Two small gear motors lie side by side in an underwater gripper's dry barrel. Each drives its own 39-tooth gear, module 0.5. Both gears sit on the barrel's axis, one behind the other, and each motor's axis is 14 mm from it. I want one pinion that serves both motors, at a ratio of 39 to 17.

From the front plate's face, the first gear's teeth lie from 0.3 to 6.7 mm and the second's from 7.5 to 13.9. A rear bridge stands at 14.2. Plate and bridge each hold a plain bush, 6 mm bore and 3 long. The motor shaft comes from behind, 4 mm across with a flat 1.5 mm from its axis. It must not carry the tooth load. Peak torque is 1.1 N m. Sixty a year.

Seventeen teeth at one end of a plain hub let one part do both jobs: turned end for end, it meets the other gear. The teeth are 6.4 mm wide and the body 13.6 long, which leaves 0.6 mm of end play.

The hub has to pass the gear it doesn't drive. That gear's tips reach 10.25 mm, so a 7 mm hub clears them by 14 − 10.25 − 3.5 = 0.25 mm.

A journal of 5.97 mm at each end runs in the bushes. The D-shaped bore has 0.05 mm of play all round, so the pinion floats on the motor's shaft and takes only torque from it.

At 1.1 N m the teeth carry 1,100 / 4.25 = 259 N, and their roots bend with about 259 / (6.4 × 0.5 × 0.30) = 270 MPa. That is too much for bronze or plain stainless, so it is 42CrMo4, turned, hobbed and broached.

The part in build123d (millimetres):

```python
"""Gripper pinion. z = 0 is the toothed end of its body, 0.3 mm behind the front plate's face where it drives the first gear."""

import math
from build123d import *

UP = (0, 0, 1)


def circle_of(radius, count, first=0):
    return [(radius * math.cos(a), radius * math.sin(a)) for a in (math.radians(first + k * 360 / count) for k in range(count))]


MOTOR_SHAFT_D = 4
MOTOR_FLAT = 1.5
PINION_HUB_D = 7
JOURNAL_D = 5.97
PINION_FLOAT = 0.05
GRIPPER_MODULE = 0.5
GRIPPER_PINION_TEETH = 17
GEAR_FACE = 6.4
PINION_LENGTH, JOURNAL_LENGTH = 13.6, 3.2


def gear_outline(module, teeth):
    """Involute teeth of 20 degrees with a little backlash, the first on +x."""
    pitch, angle = module * teeth / 2, math.radians(20)
    base, root, tip = pitch * math.cos(angle), pitch - 1.25 * module, pitch + module
    involute = lambda r: math.tan(math.acos(min(base / r, 1))) - math.acos(min(base / r, 1))
    half = lambda r: (math.pi / 2 - 0.08) / teeth + involute(pitch) - involute(r)
    point = lambda r, k, flank: (r * math.cos(2 * math.pi * k / teeth + flank * half(r)), r * math.sin(2 * math.pi * k / teeth + flank * half(r)))
    start = max(base, root + 0.3 * module)
    foot = lambda k, flank: circle_of(root, 1, math.degrees(2 * math.pi * k / teeth + flank * (half(start) + 0.2 * module / root)))[0]
    with BuildSketch() as sketch:
        with BuildLine():
            for k in range(teeth):
                for flank in (-1, 1):
                    ThreePointArc(*[point(r, k, flank) for r in (start, pitch, tip)])
                    Line(foot(k, flank), point(start, k, flank))
                Line(point(tip, k, -1), point(tip, k, 1))
                Line(foot(k, 1), foot(k + 1, -1))
        make_face()
    return sketch.sketch


def flatted_bore(radius, flat, play, way=(1, 0, 0)):
    """Takes a shaft of that radius with a flat toward way."""
    with BuildSketch() as bore:
        Circle(radius + play)
        split(bisect_by=Plane((0, 0, 0), z_dir=way).offset(flat + play), keep=Keep.BOTTOM)
    return bore.sketch


def pinion_bore():
    return flatted_bore(MOTOR_SHAFT_D / 2, MOTOR_FLAT, PINION_FLOAT)


with BuildPart() as pinion:
    extrude(gear_outline(GRIPPER_MODULE, GRIPPER_PINION_TEETH), GEAR_FACE, dir=UP)
    Cylinder(PINION_HUB_D / 2, PINION_LENGTH, align=(Align.CENTER, Align.CENTER, Align.MIN))
    with Locations((0, 0, PINION_LENGTH / 2)):
        Cylinder(JOURNAL_D / 2, PINION_LENGTH + 2 * JOURNAL_LENGTH)
    extrude(pinion_bore(), PINION_LENGTH + JOURNAL_LENGTH, both=True, mode=Mode.SUBTRACT)

result = pinion.part
```
